Once a board camera has been focused by screwing its lens in or out, something must keep the lens from turning, and an assembler must be able to tighten it by hand with the housing closed. Take the front face of the lens holder as datum. The holder is 15.6 mm across. The lens has an M12 x 0.5 thread, and an 18 mm barrel, whose 14.8 mm neck begins 9 mm ahead of the datum when in focus. The housing's outer face is 2.6 mm ahead, with a 15.5 mm hole round the lens, and must not be touched. The robot vibrates as it drives, and the part is in plain view on its dark face. We need 2,000 a year.

A threaded ring run back against the holder acts as a jam nut on the lens. Its collar is 14.5 mm across, which passes the housing's hole with 0.5 mm all round. The collar is 3.4 mm long, so the wider head stays 0.8 mm ahead of the housing. The head is 18 mm across, like the lens barrel, and 4.6 mm long for the fingers. In all the ring is 8 mm long, leaving 1 mm before the barrel's neck for focusing.

An M12 x 0.5 thread is only about 0.3 mm deep and the collar's wall only 1.25 mm, so I choose aluminium 6061 over plastic. Seat, collar and thread are turned in one chucking, which keeps the seat square to the thread. Black anodising suits the dark face.

The model, in FreeCAD:

```python
"""Lock ring. From its seat (z = 0) forward. Its collar passes through the cover and jams on the lens's holder, which locks the focus."""

import FreeCAD as App
import Part
from FreeCAD import Vector

LENS_D = 18
LENS_THREAD_D = 12
RING_L = 8
RING_HEAD_L = 4.6
RING_CHAMFER = 0.3
COLLAR_D = 14.5


def turned(*profile):
    """A body of revolution about z through (radius, z) corners."""
    points = [Vector(radius, 0, z) for radius, z in profile]
    face = Part.Face(Part.makePolygon(points + points[:1]))
    return face.revolve(Vector(0, 0, 0), Vector(0, 0, 1), 360)


c, bore, collar, r, shoulder = RING_CHAMFER, LENS_THREAD_D / 2, COLLAR_D / 2, LENS_D / 2, RING_L - RING_HEAD_L

result = turned((bore, 0), (collar - c, 0), (collar, c), (collar, shoulder), (r - c, shoulder), (r, shoulder + c), (r, RING_L - c), (r - c, RING_L), (bore, RING_L))
Part.show(result)
```
